In a fan-cooled converter, air slips down an open lane beside a finned heat sink and bypasses the fins. This part obstructs the lane above the low parts.
- Datum (mm): x from the middle, y back from the front face, z up from the underside.
- It hangs from an insulating film under the lid, whose lower face is z=40.15, and comes straight down with the lid.
- Left: screw heads on the sink's transistors end at x=12.1. The sink runs from y=81 to 119.
- Right: leave the lane beyond x=36 open for fan leads and for another sink.
- Below: a transformer, top z=20.6, from y=89 to 106. Another, top z=24.6, ends at y=61.5.
- Fan pressure: up to 480 Pa.
- Mains voltage is near, so it must insulate and be flame-retardant.
- Yearly need: 20,000.

It is an L of 0.5 mm polycarbonate V0: a foot stuck under the film and a flap that hangs across the lane. A steel-rule die cuts the blank and one warm fold shapes it. Metal would bring a conductor close to mains parts.

The flap stands at y = 84, just behind the sink's front end, so the air it turns aside can still enter the fins. It spans x = 13 to 35, which leaves 0.9 to the screw heads. Its lower edge is at z = 24, 3.4 above the transformer behind it, so the lid can go on without touching.

At 480 Pa the flap, 22 × 16 mm, takes 0.17 N. At its root that makes about 1.5 MPa, little for polycarbonate. The foot runs 12 mm forward and, less the bend, gives the adhesive about 235 mm².

The part in OpenSCAD (millimetres):

```openscad
// Air baffle.

$fn = 96;

CASE_H = 41.2;
COVER_T = 0.8;
LINER_T = 0.25;
// it shuts the open lane, so that the air takes the fins
BAFFLE_X = [13, 35];
BAFFLE_Y = 84;
BAFFLE_Z = 24;
BAFFLE_FOOT = 12;
BAFFLE_T = 0.5;
LINER_BEND = 1;
CEILING = CASE_H - COVER_T - LINER_T;

OUTER_BEND = LINER_BEND + BAFFLE_T;
OUTER_Y = BAFFLE_Y + BAFFLE_T / 2;
INNER_Y = BAFFLE_Y - BAFFLE_T / 2;

// points of an arc about c, from angle a0 to angle a1
function arc(c, r, a0, a1, n = $fn / 4) =
    [for (i = [0 : n]) let (a = a0 + (a1 - a0) * i / n) c + r * [cos(a), sin(a)]];

module baffle() {
    bend = [OUTER_Y - OUTER_BEND, CEILING - OUTER_BEND];

    translate([BAFFLE_X[0], 0, 0])
        rotate([90, 0, 90])
            linear_extrude(height = BAFFLE_X[1] - BAFFLE_X[0])
                polygon(concat(
                    [[OUTER_Y, BAFFLE_Z]],
                    arc(bend, OUTER_BEND, 0, 90),
                    [
                        [BAFFLE_Y - BAFFLE_FOOT, CEILING],
                        [BAFFLE_Y - BAFFLE_FOOT, CEILING - BAFFLE_T]
                    ],
                    arc(bend, LINER_BEND, 90, 0),
                    [[INNER_Y, BAFFLE_Z]]
                ));
}

baffle();
```
